Inductive switches tell a router's axes that they are near the end of travel. Each needs a metal target to pass over.

- It sits on a flat aluminium face with two M5 threads, 50 mm apart. The face is flat for only 11 mm to one side of the screw line.
- The switch is 12 mm in diameter and runs along the screw line at up to 1 m/s. Its face is 8.35 mm above the mounting face, and it detects metal within 4 mm.
- The edge that trips it must lie 40 mm from the midpoint of the two threads, from either direction.
- After tripping, the switch may run on by 63 mm and must stay on.
- Dust and chips are about.
- One machine has six; 240 are needed a year.

The part is a plain target, so a length of flat steel bar does the job: S235, 19.05 x 6.35 mm, sawn to 80 mm and zinc plated against rust.

The 6.35 mm thickness leaves 2 mm to the switch, half of its range. The width covers the 12 mm switch with 3.5 mm to spare on each side, and its 9.5 mm half-width stays on the flat.

With 80 mm of length and the screws placed evenly, both ends are 40 mm from the middle, so the dog works from either direction and cannot be fitted the wrong way round. After an overrun of 63 mm the switch is still 17 mm from the far end.

The two M5 screws are countersunk, since any head standing proud would eat into the 2 mm gap.

The model, in OpenSCAD:

```openscad
// Switch dog.

$fn = 96;

DOG_L = 80;
DOG_W = 19.05;
DOG_T = 6.35;
DOG_PITCH = 50;
M = 5;
CLEAR_D = 5.5;
eps = 0.01;

// Evenly spaced places about 0.
function row(count, pitch) = [for (k = [0 : count - 1]) (k - (count - 1) / 2) * pitch];

// Hole down from z = 0, open at both ends.
module clear(d, depth) {
    translate([0, 0, -depth - eps])
        cylinder(d = d, h = depth + 2 * eps);
}

// 45 degree cone that widens the mouth of a hole by size all round.
module lead_in(d, size) {
    translate([0, 0, -size])
        cylinder(r1 = d / 2, r2 = d / 2 + size + eps, h = size + eps);
}

// For ISO 10642 heads.
module countersink(m, d, depth) {
    clear(d, depth);
    lead_in(d, (2.24 * m - d) / 2);
}

difference() {
    translate([-DOG_L / 2, -DOG_W / 2, 0])
        cube([DOG_L, DOG_W, DOG_T]);
    for (x = row(2, DOG_PITCH))
        translate([x, 0, DOG_T])
            countersink(M, CLEAR_D, DOG_T);
}
```
